A record player's deck needs a small name plate at its front. Lettering is a separate job; please design the blank. It lies on a flat, painted, die-cast strip 13 mm wide and about 365 mm long, between the deck's front edge and a groove that holds the speed keys. The strip has no holes and should get none. The plate carries no load, but dusters and sleeves pass over it, so nothing may catch. It should be quiet in colour beside a silver deck. We fit one to each player, 2,000 a year.

With no holes allowed, the plate is bonded, so it can be thin: 0.5 mm aluminium 5052 sheet. At 7 by 44 mm it leaves 3 mm of deck on either side when centred on the strip.

It is laser-cut, which needs no tool for so simple a shape. Corners of 0.5 mm radius and a tumble to take off the burr keep it from catching a duster. Grey paint sets it off from the silver without shining.

The part in CadQuery (millimetres):

```python
"""Badge."""

import cadquery as cq

BADGE = (7, 44)


def make_plate(w, l, t):
    return cq.Workplane("XY").rect(w, l).extrude(t).edges("|Z").fillet(0.5)


result = make_plate(*BADGE, 0.5)
```
